First link of a rover's sampling arm, between shoulder and elbow, whose axes are parallel and 300 mm apart. z = 0 is the underside, where both joints sit.

- Shoulder: 70 mm housing; a 60 mm ring stands 2.5 mm into the link, twelve M3 threads on 54 mm. Motor above: 36 mm, pilot 22, four M3 on 28.
- Elbow: 58 mm housing; a 50 mm ring stands 3 mm in, six M3 on 44 mm. Motor: 28 mm, pilot 16, four M3 on 22.
- Both motor faces are at z = 12. Rotors turn below them: 41 and 34 mm across up to z = 2.2 and 2.7, with hubs of 19 and 15 mm up to z = 7.1.
- A cable splitter, 48 x 20 x 14 mm, two M3 12 mm apart, lies between the motors. Its 6 mm harness goes on to the underside, to an M4 clip near the elbow.
- Peak moment 54 N m. Dust.
- Two a year.

Both joints need accurate pilots on parallel axes, so I mill the link in one piece from 6061 plate, from both sides. A tube with joined ends would need its pilots bored afterwards.

It is 20 mm thick. Round ends of 70 and 58 mm match the housings, with a 32 mm bar between. Each end has a shallow seat for the ring, a recess for the rotor and the heads of the motor's screws, and a pocket 1 mm wider than the motor down to z = 12.

A 24 mm wide channel along the bar shelters the cables. Its floor is 3 mm, with 10 mm lands where the splitter and the clip need thread. An 18 mm port lets the harness through to the underside.

The channel leaves two 4 mm walls, 32 mm over all. The section modulus is about 2,190 mm³, so 54 N m gives 25 MPa. Fillets of 20 mm lead the bar into its ends.

The model, in build123d:

```python
"""Upper arm."""

from collections import namedtuple
from math import cos, radians, sin
from build123d import *

PITCH = {2: 0.4, 2.5: 0.45, 3: 0.5, 4: 0.7, 5: 0.8, 6: 1.0}
CLEAR = {2: 2.4, 2.5: 2.9, 3: 3.4, 4: 4.5, 5: 5.5, 6: 6.6}
COUNTERBORE = {2.5: 5, 3: 6, 4: 8, 5: 10}
MEDIUM = 6
CLIP_REACH = 8
MOUNT_T, MOUNT_RECESS = 12, 8
Motor = namedtuple("Motor", "name d gear can rear shaft reach flat pilot pcd screw screws grams amps")  # amps: the current that gives its joint's peak torque
MOTOR_36 = Motor("planetary gear motor 36 mm, 24 V 20 W, 14 to 1, 0.4 N m, encoder and spring brake", 36, 18, 26, 18, 8, 16, 11.1, 22, 28, 3, 4, 250, 1.65)
MOTOR_28 = Motor("planetary gear motor 28 mm, 24 V 20 W, 14 to 1, 0.35 N m, encoder and spring brake", 28, 20, 32, 20, 6, 15, 10, 16, 22, 3, 4, 190, 0.97)
Size = namedtuple("Size", "no rated peak grams spline_d spline_w spline_pcd spline_screws spline_m pitch_d cup_l boss_d boss_t boss_bore boss_pcd boss_m hub_d "
                          "housing_d cup_bore seat bearing cap_pcd seal flange_d flange_t out_pcd out_m out_screws pilot_d mount_z motor")
SIZE_17 = Size(17, 24, 54, (75, 30, 45), 60, 6.5, 54, 12, 3, 43.18, 21.4, 27.2, 3.6, 10, 19, 5, 18.8, 70, 46, 25, (30, 55, 10), 62, (40, 47), 66, 7, 54, 4, 12, 30, 4, MOTOR_36)
SIZE_14 = Size(14, 7.8, 28, (45, 18, 27), 50, 6, 44, 6, 3, 35.56, 18.5, 23, 3, 11, 17, 4, 14.6, 58, 38, 22, (25, 41, 8), 49, (30, 37), 54, 7, 44, 4, 6, 20, 3, MOTOR_28)
SPLINE_SCREW_SEAT = 9  # over the mount's underside
UPPER_ARM_L, UPPER_ARM_H, UPPER_ARM_T = 300, 32, 20
CHANNEL_ENDS, CHANNEL_W, CHANNEL_FLOOR = (48, 258), 24, 3
ARM_PORT_ALONG, ARM_PORT_D, CLIP_ALONG, CLIP_LAND = 185, 18, 224, 14  # the elbow's harness passes the channel's floor to a clip behind it
SPLITTER = (48, 20, 14)
SPLITTER_SCREWS = 12
SPLITTER_ALONG = 135
SPLITTER_SEAT = 10
X, Y, Z = Vector(1, 0, 0), Vector(0, 1, 0), Vector(0, 0, 1)
DOWN = (Align.CENTER, Align.CENTER, Align.MAX)
SIDES = (1, -1)


def at(x=0.0, y=0.0, z=0.0, up=Z, along=None):
    """A place whose own z points `up`, and whose own x lies `along`."""
    return Location(Plane((x, y, z), x_dir=along or (Y if abs(up.X) > 0.9 else X), z_dir=up))


def polar(r, angle):
    return r * cos(radians(angle)), r * sin(radians(angle))


def ring_of(pcd, count, z=0.0, up=Z, start=0.0):
    return [at(*polar(pcd / 2, start + 360 * k / count), z, up) for k in range(count)]


def drill(places, d, depth):
    with Locations(*places):
        Cylinder(d / 2, depth, align=DOWN, mode=Mode.SUBTRACT)


def tap(places, m, depth, blind=True):
    drill(places, m, depth)
    if blind:
        drill(places, m - PITCH[m], depth + 2 * PITCH[m])


def counterbore(places, m, head_depth, depth):
    drill(places, COUNTERBORE[m], head_depth)
    drill(places, CLEAR[m], depth)


def motor_holes(motor, z=0.0, up=Z):
    return ring_of(motor.pcd, motor.screws, z, up, start=45 if motor.screws == 4 else 90)


def splitter_screws(z):
    return [at(side * SPLITTER_SCREWS / 2, 0, z) for side in SIDES]


def motor_seat(size, place=Location(), thickness=MOUNT_T):
    """In a mount whose underside is z = 0: the pilot for the circular spline, the room for the wave generator, and the seat of the motor."""
    motor = size.motor
    drill([place * at(up=-Z)], size.spline_d, size.spline_w - size.mount_z)
    drill([place * at(up=-Z)], size.cup_bore - 3, MOUNT_RECESS)
    drill([place * at(z=MOUNT_T)], motor.pilot, MOUNT_T)
    drill([place * hole for hole in motor_holes(motor, MOUNT_T)], CLEAR[motor.screw], MOUNT_T)
    counterbore([place * hole for hole in ring_of(size.spline_pcd, size.spline_screws, thickness)], size.spline_m, thickness - SPLINE_SCREW_SEAT, thickness)
    if thickness > MOUNT_T:
        drill([place * at(z=thickness)], motor.d + 1, thickness - MOUNT_T)


UPPER_SPLITTER = Pos(SPLITTER_ALONG, 0, SPLITTER_SEAT)
ARM_PORT, ARM_CLIP = Pos(ARM_PORT_ALONG, 0, CHANNEL_FLOOR), at(CLIP_ALONG, -MEDIUM / 2 - CLIP_REACH, 0, -Z, -Y)

with BuildPart() as arm:
    with BuildSketch():
        Circle(SIZE_17.housing_d / 2)
        with Locations((UPPER_ARM_L, 0)):
            Circle(SIZE_14.housing_d / 2)
        Rectangle(UPPER_ARM_L, UPPER_ARM_H, align=(Align.MIN, Align.CENTER))
        fillet(vertices().filter_by_position(Axis.Y, 1, UPPER_ARM_H) + vertices().filter_by_position(Axis.Y, -UPPER_ARM_H, -1), 20)
    extrude(amount=UPPER_ARM_T)
    motor_seat(SIZE_17, thickness=UPPER_ARM_T)
    motor_seat(SIZE_14, Pos(UPPER_ARM_L, 0), UPPER_ARM_T)
    (first, last), half = CHANNEL_ENDS, SPLITTER[0] / 2 - 6
    wells = (first, SPLITTER_ALONG - half), (SPLITTER_ALONG + half, CLIP_ALONG - CLIP_LAND / 2), (CLIP_ALONG + CLIP_LAND / 2, last)
    for start, end, floor in ((first, last, SPLITTER_SEAT), *((*well, CHANNEL_FLOOR) for well in wells)):
        with BuildSketch(Plane.XY.offset(floor)):  # the harness lies in this channel; lands in it carry its splitter and its clip
            with Locations(((start + end) / 2, 0)):
                RectangleRounded(end - start, CHANNEL_W, 7)
        extrude(amount=UPPER_ARM_T, mode=Mode.SUBTRACT)
    tap([UPPER_SPLITTER * hole for hole in splitter_screws(0)], 3, 7)
    drill([ARM_PORT], ARM_PORT_D, CHANNEL_FLOOR)
    tap([ARM_CLIP], 4, 7.7)

result = arm.part
```
